Background: an orchard sprayer's nozzles sit on a half-round pipe arch. A level bar crosses the arch, and a strut on each side braces the arch from that bar.

- Bar and arch are stainless tubes, 18 mm in outside diameter. The arch's centreline radius is 555.
- The strut lies on a radius of the arch, at 62° to the bar.
- Between the axes of bar and arch, along the strut, it measures 332.
- Branches push on the arch; allow 300 N along the strut.
- The arch holds liquid at 20 bar and must not be pierced. The strut stays dry.
- Copper and sulphur mixes wet it daily.
- Left and right struts should be the same piece. 400 a year.

Strength hardly matters: 300 N on an 18 × 2 mm tube is 3 MPa. What decides is the weld to a pressure pipe and the copper mixes. So the strut is 304 stainless tube of the same diameter as its neighbours, with a 2 mm wall that is easy to weld.

Each end is sawn, then notched with a hole saw to 18.2 mm, so it sits round its mate with 0.1 mm to spare. A close joint needs little filler and little heat, which protects the arch's wall.

Because the strut lies on a radius, it meets the arch squarely, and that notch is straight. At the bar the cut and its notch are slanted by 28°, the difference between 62° and a right angle. The bend of the arch is so slight over 18 mm that a straight notch fits. Turned over, the same piece fits the other side.

CAD program (build123d, mm):

```python
"""Arch strut."""

from math import cos, dist, radians, sin, tan
from build123d import *

CUT = Mode.SUBTRACT
SPRAY_D = 18
SPRAY_WALL = 2
ARCH_Z = 598
ARCH_R = 555
ARCH_PLUG = 3
STRUT_ANGLE = 62
BAR_Z = 795


def rod(start, end, d, mode=Mode.ADD):
    way = Vector(end) - Vector(start)
    add(Solid.make_cylinder(d / 2, way.length, Plane(Vector(start), z_dir=way)), mode=mode)


SPRAY_R, SPRAY_BORE = SPRAY_D / 2, SPRAY_D - 2 * SPRAY_WALL
ARCH_CENTRE_Y = ARCH_PLUG / 2


def on_arch(angle, side=1):
    return side * (ARCH_CENTRE_Y + ARCH_R * cos(radians(angle))), ARCH_Z + ARCH_R * sin(radians(angle))


def spray_tube(length):
    with BuildPart() as p:
        with BuildSketch():
            Circle(SPRAY_R)
            Circle(SPRAY_BORE / 2, mode=CUT)
        extrude(amount=length)
    return p.part


NOTCH_LEAD = 5
STRUT_FOOT = ARCH_CENTRE_Y + (BAR_Z - ARCH_Z) / tan(radians(STRUT_ANGLE))
ARCH_STRUT_L = dist((STRUT_FOOT, BAR_Z), on_arch(STRUT_ANGLE))
length = ARCH_STRUT_L
slants = (90 - STRUT_ANGLE, 0)

ends = [0 if slants[0] is None else NOTCH_LEAD, length - (0 if slants[1] is None else NOTCH_LEAD)]
with BuildPart() as p:
    with Locations((0, 0, ends[0] - 10)):
        add(spray_tube(ends[1] - ends[0] + 20))
    for z, way, slant in zip((0, length), (1, -1), slants):
        a = radians(slant or 0)
        along, square = Vector(cos(a), 0, sin(a)), Vector(-sin(a), 0, cos(a)) * way
        split(bisect_by=Plane(Vector(0, 0, z) + square * (0 if slant is None else NOTCH_LEAD), z_dir=square))
        if slant is not None:
            rod(Vector(0, 0, z) - along * 30, Vector(0, 0, z) + along * 30, SPRAY_D + 0.2, CUT)

result = p.part
```
